Sheet-metal skins clad the welded frame of a cutting machine, and no screw may show on their outside. This small part ties a skin to a frame beam.

- The skin is 2 mm steel. Its inner face stands 18 mm outside the beam's edge.
- The beam's corners are rounded, with a radius of up to 20 mm, so its flat begins up to 20 mm in from that edge.
- The beam has an M6 thread 30 mm in from that edge, on its top or its underside.
- On top of the beam, a rail seat begins 79 mm in from the skin's inner face, and the skin's folded lip is 63 mm above the beam.
- The heaviest skin weighs about 30 kg and may hang on two of these.
- Skins come off for levelling and cleaning.
- Needed: 4600 a year.

An angle inside the skin hides everything: one leg is spot-welded to the sheet, the other lies on the beam under an M6 screw. It is laser-cut from the same 2 mm steel as the skin, so the spot welds join equal sheets, and it is painted or powder-coated with the skin.

The screw must sit 18 + 30 = 48 mm from the skin. The leg is 60 mm long, which leaves 12 mm beyond the hole's centre and 19 mm to the rail seat. The 6.6 mm hole gives a little adjustment.

The upright leg is 33 mm high, room for the welding electrodes below the lip. The width of 60 mm carries the load: the leg first bears where the beam's flat begins, so 150 N on an overhang of 18 + 20 = 38 mm bends a section of 40 mm³, which gives 143 MPa. That is about the least yield of the skin's DC01 steel, 140 MPa: the outermost fibres may just yield, but the leg folds only at some 1.5 times this load. There is no room for a heavier skin on two hangers. The same piece serves above a beam and below one, so all 4600 come from one flat pattern and one bend.

The part in CadQuery (millimetres):

```python
"""Hanger."""

import cadquery as cq

CLEAR = {3: 3.4, 4: 4.5, 5: 5.5, 6: 6.6, 8: 9, 10: 11, 20: 22}
SKIN = 2
HANGER_W, HANGER_H, HANGER_REACH, HANGER_HOLE = 60, 33, 60, 48


def make_hanger():
    """Spot-welded inside a skin, which lies on x = 0."""
    bend = 2 * SKIN  # outer radius; the inner one is SKIN
    return (
        cq.Workplane("XZ")
        .moveTo(-HANGER_REACH, 0)
        .lineTo(-bend, 0)
        .tangentArcPoint((0, bend), relative=False)
        .lineTo(0, HANGER_H)
        .lineTo(-SKIN, HANGER_H)
        .lineTo(-SKIN, bend)
        .tangentArcPoint((-bend, SKIN), relative=False)
        .lineTo(-HANGER_REACH, SKIN)
        .close()
        .extrude(HANGER_W / 2, both=True)
        .copyWorkplane(cq.Workplane("XY", origin=(-HANGER_HOLE, 0, SKIN)))
        .hole(CLEAR[6], SKIN)
    )


result = make_hanger()
```
